Behind the middle blade of a three-blade mowing deck the chamber is open. This wall closes it between two existing skirts, so that clippings and stones stay inside.

Measure from the middle blade's axis, and downward from the deck plate's underside.
- The blade sweeps a 521 mm circle; its underside runs 100 mm down, its tips at 93 m/s.
- The deck plate's rear edge is an arc of 283 mm radius about the same axis. The wall is welded below it and must stay inside that edge.
- The two skirts are 4 mm thick and 106 mm deep. They end 223 to 227 mm left and right of the axis, 168 mm behind it, and the wall must meet them there.
- Flung stones strike it; wet grass sticks to it.
- 40 are needed a year.

The wall should follow the blade at an even distance, so that grass finds no corner to pack into. A laser-cut strip of 4 mm S235, rolled to one radius, does that without a seam and takes the stones' knocks.

I choose an inside radius of 275 mm. The tips then pass with 14.5 mm to spare. The outer face comes to 279 mm, which leaves a 4 mm ledge of deck plate for the weld.

The arc is 106 degrees, 53 to each side of straight back. Its outer corners fall at 279 × sin 53° = 223 mm sideways and 279 × cos 53° = 168 mm back, where the skirts end, so the joints close with a plain weld.

At 106 mm deep, the lower edge is flush with the skirts and 6 mm below the blade.

CAD program (CadQuery, mm):

```python
"""Centre baffle. Z is the blade's axis and points up from the wall's lower edge, 106 below the deck plate's underside.
The arc starts at +x and turns toward +y, so straight back lies 53 degrees from +x."""

import cadquery as cq

DECK_TOP, DECK_LOW, DECK_T = 154, 44, 4
CHAMBER_R = 275

DECK_UNDER = DECK_TOP - DECK_T
SKIRT_H = DECK_UNDER - DECK_LOW
BAFFLE_ARC = 106
arc = BAFFLE_ARC

wall = (
    cq.Workplane("XZ")
    .moveTo(CHAMBER_R, 0)
    .rect(DECK_T, SKIRT_H, centered=False)
    .revolve(arc, (0, 0, 0), (0, 1, 0))
)

result = wall
```
